A resistivity probe with a G1/2 thread 13 mm long screws level into the 6.35 mm polypropylene end wall of a rinse-water box, and this piece gives it its thread. The axis lies 19.65 mm above the box's floor and 23.65 mm from the rear wall's inner face, with a screen ledge 27.65 mm above it and a weir 33 mm beside it; outside, a removable panel passes the probe's 18 mm long head through a notch that reaches 20 mm from the wall. The joint is under water, with some 26 mm of head over the axis, and must not contaminate deionized water or leak when the probe is changed; 300 are needed a year.

The wall alone would give the probe 6.35 / 1.814 = 3.5 threads. I weld in a thicker ring instead, turned from polypropylene rod, as it has to fuse with the wall and suit deionized water.

It is 14 mm long and tapped G1/2 right through. The probe's 13 mm of thread is then fully engaged, about seven turns. With PTFE tape, that seals against a head of only 26 mm of water.

The spare length can stand inside the box: with the outer end flush with the wall, 7.65 mm projects inward. The probe's 18 mm head then keeps 2 mm of room in the panel's 20 mm notch.

The outside diameter is 30 mm, which leaves 4.5 mm of plastic round the thread. Its radius of 15 mm stays 4.65 mm clear of the floor, the nearest neighbour.

Facing, drilling, tapping and parting off are all done from the bar.

The part in OpenSCAD (millimetres):

```openscad
// Probe boss.

$fn = 96;

G12 = [20.96, 1.814];
PROBE_BOSS_D = 30;
PROBE_BOSS_L = 14;

eps = 0.01;

inner = G12[0];
outer = PROBE_BOSS_D;
height = PROBE_BOSS_L;

difference() {
    cylinder(d = outer, h = height);
    translate([0, 0, -eps])
        cylinder(d = inner, h = height + 2 * eps);
}
```
